Three conduits enter a machine-mounted junction box from below, and this part closes the underside round them and completes the frame that the front lid seals on. Taking x from the middle and y back from the front plane, it is welded inside steel walls that leave 187 × 137 clear (y 1.5 to 138.5, corners R1.5) and whose front flanges stand 158 apart; nuts behind the lid come down to 8.5 above the underside. Conduit lock nuts of 37, 31.2 and 53.1 over corners must pass through and turn at x = −60, 0 and 50, y = 107, and separate closing plates are screwed to twelve knurled M4 inserts of 6 mm shank at x = ±85, y = 107 ± 5 and ± 25, and at x = −35 and −25, y = 107 ± 25. Yearly need: 200.

A 1.5 mm DC01 plate, laser-cut and bent once, does both jobs. It measures 186.6 × 136.6, which leaves a 0.2 mm root gap for the weld.

The front lip is 157.8 wide, to stand between the walls' flanges. It is 7.5 high: the lid's seal gets a seat, and the lowest nut clears it by 1 mm. A relief at each end, 1.5 wide and reaching 4.5 behind the front plane, lets the lip bend without tearing the plate.

Windows of 38, 34 and 55 mm give the lock nuts 1, 2.8 and 1.9 mm on diameter. That leaves 5.5 mm of metal between the middle and right windows and 3.8 mm behind the largest; round the insert holes at least 3.2 mm remains.

The twelve insert holes are far from the bend, so the laser cuts them at 6.1 mm. They are plugged during powder coating, because the knurls must bite bare steel to earth the closing plates.

CAD program (build123d, mm):

```python
"""Bottom."""

from build123d import *

WIDTH = 190
DEPTH = 140
SHEET, BEND_R = 1.5, 1.5
CORNER = SHEET + BEND_R
SEAM = 0.2  # root gap of the welds
FLANGE, SILL = 16, 7.5  # front flanges; the lowest one clears the switch nuts
OPENING = WIDTH - 2 * FLANGE
SPAN = OPENING - SEAM  # the free front flanges spring to it in the welding jig
CUT_RIVET_HOLE = 6.1  # laser-cut in the bottom
GLAND_Y, GLAND_HALF, GLAND_EDGE = 107, 30, 5
GLAND_END, GLAND_JOINT = 90, -30
CONDUITS = {-60: 28, 0: 22, 50: 39}  # x: hole, for G3/4, G1/2 and 38.1 mm conduit connectors
WINDOWS = (38, 34, 55)  # in the bottom: lock nuts of 32, 27 and 46 across flats turn in them and pass through


def folded(*corners, thickness=SHEET, radius=BEND_R):
    """Section of bent sheet, from the corners of its middle line."""
    with BuildSketch() as section:
        with BuildLine():
            FilletPolyline(*corners, radius=radius + thickness / 2)
        trace(line_width=thickness)
    return section.sketch


def end_wall(flange):
    """Plate that fits between the shell's walls, with a front flange between two bend reliefs."""
    inset = 2 * (SHEET + SEAM)
    with BuildPart() as wall:
        with BuildSketch():
            with Locations((0, DEPTH / 2)):
                RectangleRounded(WIDTH - inset, DEPTH - inset, BEND_R)
            Rectangle(SPAN, 2 * CORNER, mode=Mode.SUBTRACT)
            with GridLocations(SPAN + SHEET, 0, 2, 1):  # drawn open, though the weld fills them
                SlotOverall(2 * (CORNER + SHEET), SHEET, rotation=90, mode=Mode.SUBTRACT)
        extrude(amount=SHEET)
        with BuildSketch(Plane.YZ):
            add(folded((SHEET / 2, flange), (SHEET / 2, SHEET / 2), (2 * CORNER, SHEET / 2)))
        extrude(amount=SPAN / 2, both=True)
    return wall.part


def gland_screws(end):
    """The three screws of the half plate that reaches from the joint to x = end."""
    inward = GLAND_EDGE if end < GLAND_JOINT else -GLAND_EDGE
    outer = GLAND_HALF - GLAND_EDGE
    return [(end + inward, GLAND_EDGE), (end + inward, outer), (GLAND_JOINT - inward, outer)]


GLAND_SCREWS = [(x, GLAND_Y + side * y) for end in (-GLAND_END, GLAND_END) for x, y in gland_screws(end) for side in (-1, 1)]

with BuildPart() as bottom:
    add(end_wall(SILL))
    with BuildSketch():
        for x, window in zip(CONDUITS, WINDOWS):
            with Locations((x, GLAND_Y)):
                Circle(window / 2)
        with Locations(GLAND_SCREWS):
            Circle(CUT_RIVET_HOLE / 2)
    extrude(amount=SHEET, mode=Mode.SUBTRACT)

result = bottom.part
```
